Fifty swallowed capsules a year each need a container for one dose of gel, emptied by pressing its end in. At least 35 mm³ must come out. Datum: the battery's end face; "ahead" is away from the battery.

- Battery: 8 mm across, behind the datum. The part is bonded over it, and to a head whose end face, 10 mm across flats, lies 3.6 mm behind.
- A firm lid is glued in at the datum, 7.9 mm across there. It narrows to a rim of 6.6 mm, 1.7 mm ahead, with a hollow in its face.
- The cup that presses: flat floor 6.4 mm across, mouth 8.4 mm, 1 mm deep. The floor starts 8.4 mm ahead, should touch after 4 mm, and stops 2.4 mm ahead.
- Four links are glued by their tabs to the head's flats, which face 45° up and down to either side. A flex strip 2.2 mm wide leaves just ahead of the head's face, under one of the two lower links.

Gel must stay in at 0.17 N of press and be out by 0.5 N. The part then springs back, in stomach fluid.

A cone can turn in on itself, so it empties further than a straight tube of the same length. Its tip is 4.2 mm across, lies 4.4 mm ahead of the battery so that the cup touches after 4 mm, and has an 0.8 mm radius. It widens to 9.3 mm at the datum.

The wall is 0.6 mm, the thinnest that our moulder fills. The bore's draft would thin a straight skirt to 0.57 mm at its end, so the skirt's outside widens evenly from 9.3 mm at the datum to 9.36 mm at that end. With so little press available, the material has to be very soft: TPU of 10 Shore A, 0.4 MPa, which is no stock grade. I expect it to open at about 0.26 N and to empty by 0.48 N; both need a test.

Two 0.6 mm holes at the sides lie 0.8 mm ahead of the datum. There the wall is stretched over the lid's flank, which shuts them until the press lifts the wall. They also stay 0.3 mm clear of the cup's rim.

A 3.6 mm skirt slides over the battery and gives the bond its area. A notch in its end, 2.4 × 0.5 mm, lets the strip out. Side pins in the mould form the holes.

CAD program (CadQuery, mm):

```python
"""Drug chamber. The soft cone, of one wall throughout. The skirt widens outside as its bore does, slides over the battery, and is bonded to it and to the front head.
z runs from the cone's tip towards the head; the battery's end face, the brief's datum, is at z = 4.4."""

import math
import cadquery as cq

SKIN = 0.6  # wall of the soft heads and the drug chamber
LEAD_IN = 0.2  # at the mouth of each seat
PLAY = 0.1  # of a seat in a soft moulding, on the diameter
DRAFT = 0.5  # of the deep bores, and of the skirt's outside
LINK_COUNT = 4
LINK_TURN = 45  # the capsule lies on two links
LINK_LENGTH = 25
TAB_LENGTH = 4.5
PAD_START = LINK_LENGTH / 2 - TAB_LENGTH
LINK_ANGLES = [LINK_TURN + k * 360 / LINK_COUNT for k in range(LINK_COUNT)]
MAGNET_D = 8
STRIP_WIDTH = 2.2
STRIP_ANGLE = LINK_ANGLES[-1]
CAMERA_Z = 13.4
STRIP_WAY_WIDTH, WINDOW_HEIGHT = STRIP_WIDTH + 2 * PLAY, 0.5
BORE_D = MAGNET_D + PLAY
CONE_TIP_D, CONE_D, CONE_LENGTH, CONE_TIP_R = 4.2, 9.3, 4.4, 0.8
CONE_SLOPE = (CONE_D - CONE_TIP_D) / 2 / CONE_LENGTH
CONE_INNER_R = CONE_TIP_D / 2 - SKIN * math.hypot(1, CONE_SLOPE)  # of the wall's inside, run on to the tip
BORE_Z = (BORE_D / 2 - CONE_INNER_R) / CONE_SLOPE
RELEASE_D, RELEASE_Z = 0.6, 3.6  # two holes at the sides


def taper(length):
    return length * math.tan(math.radians(DRAFT))


def chamber_radius(z):
    return CONE_INNER_R + CONE_SLOPE * z


def front_room():
    """The inside of the cone, and the bore for the battery. It runs on into the head"""
    mouth = BORE_D / 2 + taper(CAMERA_Z - BORE_Z)
    return (
        cq.Workplane("XZ")
        .polyline([(0, SKIN), (chamber_radius(SKIN), SKIN), (BORE_D / 2, BORE_Z), (mouth, CAMERA_Z - LEAD_IN), (mouth + LEAD_IN, CAMERA_Z), (0, CAMERA_Z)])
        .close()
        .revolve(360, (0, 0, 0), (0, 1, 0))
        .faces("<Z")
        .edges()
        .fillet(SKIN / 2)
    )


def strip_window():
    """A notch in the chamber's rim, where the strip comes out under the end of a link's tab"""
    return (
        cq.Workplane("XY", origin=(0, 0, PAD_START - WINDOW_HEIGHT))
        .box(CONE_D, STRIP_WAY_WIDTH, WINDOW_HEIGHT, centered=(False, True, False))
        .rotate((0, 0, 0), (0, 0, 1), STRIP_ANGLE)
    )


release_holes = cq.Workplane("YZ").center(0, RELEASE_Z).circle(RELEASE_D / 2).extrude(CONE_D, both=True)

chamber = (
    cq.Workplane("XZ")
    .polyline([(0, 0), (CONE_TIP_D / 2, 0), (CONE_D / 2, CONE_LENGTH), (CONE_D / 2 + taper(PAD_START - CONE_LENGTH), PAD_START), (0, PAD_START)])
    .close()
    .revolve(360, (0, 0, 0), (0, 1, 0))
    .faces("<Z")
    .edges()
    .fillet(CONE_TIP_R)
    .cut(front_room())
    .cut(strip_window())
    .cut(release_holes)
)

result = chamber
```
